Plug-in headshells connect to the tonearm here. Distances run back along the axis from the headshell's rear face.

- Plug: standard 8 mm type, 7.96 mm across, ending at 10.5 mm, with a 1.5 mm pin at 6 mm standing out to 5.5 mm radius on top. Its flange carries a rubber washer whose rear face is at 2.5 mm when free.
- Locking nut: 9.7 mm bore, from 3.2 to 14.8 mm. It draws the pin backward, and must turn freely but stay on the arm.
- Behind the nut a loose collar, 12 mm outside, 8 mm bore and 1.5 mm thick, lies against the end of the arm tube at 16.5 mm. The tube is 9 mm outside, 8 mm inside.
- Contact insert: 7.95 mm disc, 3 mm thick, with solder tails reaching 3 mm behind it, and wires into the tube.

An M2 screw enters from below at 20.5 mm, through the tube. Someone may push the headshell sideways with 10 N. 6,000 a year.

The nut's 9.7 mm bore and the 8 mm plug leave only a thin sleeve: 9.6 mm outside and 8 mm inside, so 0.8 mm of wall. Brass turns cleanly at that thickness, and is chrome plated.

A 13 mm flange in front keeps the nut on. Its face is at 2.35 mm, so it squeezes the rubber washer by 0.15 mm when the plug is drawn home. At the back the sleeve ends at 15 mm, and the collar clamped there closes the nut in.

A slot 1.56 mm wide takes the plug's pin and keeps the headshell from turning. It runs to 8 mm, while the pin's rear edge stops at 6.75 mm, so the washer is always reached first.

The bore's floor at 14 mm seats the contact disc. Behind it a 6 mm room holds the solder tails, and a 3 mm hole leads the wires on. A 7.9 mm spigot reaches 8.5 mm into the tube and is tapped M2 for the screw.

The model, in CadQuery:

```python
"""Socket. Z runs back from the headshell's rear face, and the arm's top is toward -Y."""

import cadquery as cq

TUBE_D = 9
TUBE_WALL = 0.5
SOCKET_BACK = 16.5
SOCKET_SCREW = 20.5
PLUG_D = 8
PIN_D = 1.5
SOCKET_FRONT = 2.35
NUT_FRONT = 3.2
SOCKET_D = 9.6
SOCKET_SLOT = 8
SOCKET_FLOOR = 14
SOCKET_SHOULDER = 15
SOCKET_ROOM = (6, 18.5)


def spin(*points):
    """Revolves a profile of (diameter, z) points."""
    return (
        cq.Workplane("XZ")
        .polyline([(d / 2, z) for d, z in points])
        .close()
        .revolve(360, (0, 0, 0), (0, 1, 0))
    )


a, b, spigot, (room, end) = SOCKET_FRONT, SOCKET_BACK, TUBE_D - 2 * TUBE_WALL - 0.1, SOCKET_ROOM
socket = spin(
    (PLUG_D + 0.4, a), (13, a), (13, NUT_FRONT), (SOCKET_D, NUT_FRONT),
    (SOCKET_D, SOCKET_SHOULDER), (spigot, SOCKET_SHOULDER), (spigot, b + 8), (spigot - 0.8, b + 8.5),
    (3, b + 8.5), (3, end), (room, end), (room, SOCKET_FLOOR), (PLUG_D, SOCKET_FLOOR), (PLUG_D, a + 0.3),
)

# keys the plug's pin, and leaves it 1.2 mm of draw to spare
slot = (
    cq.Workplane("XZ", origin=(0, 0, a))
    .slot2D(2 * (SOCKET_SLOT - a), PIN_D + 0.06, 90)
    .extrude(PLUG_D)
)
screw = (
    cq.Workplane("XZ", origin=(0, TUBE_D / 2, SOCKET_SCREW))
    .circle(2 / 2)
    .extrude(TUBE_D / 2)
)

result = socket.cut(slot).cut(screw)
```
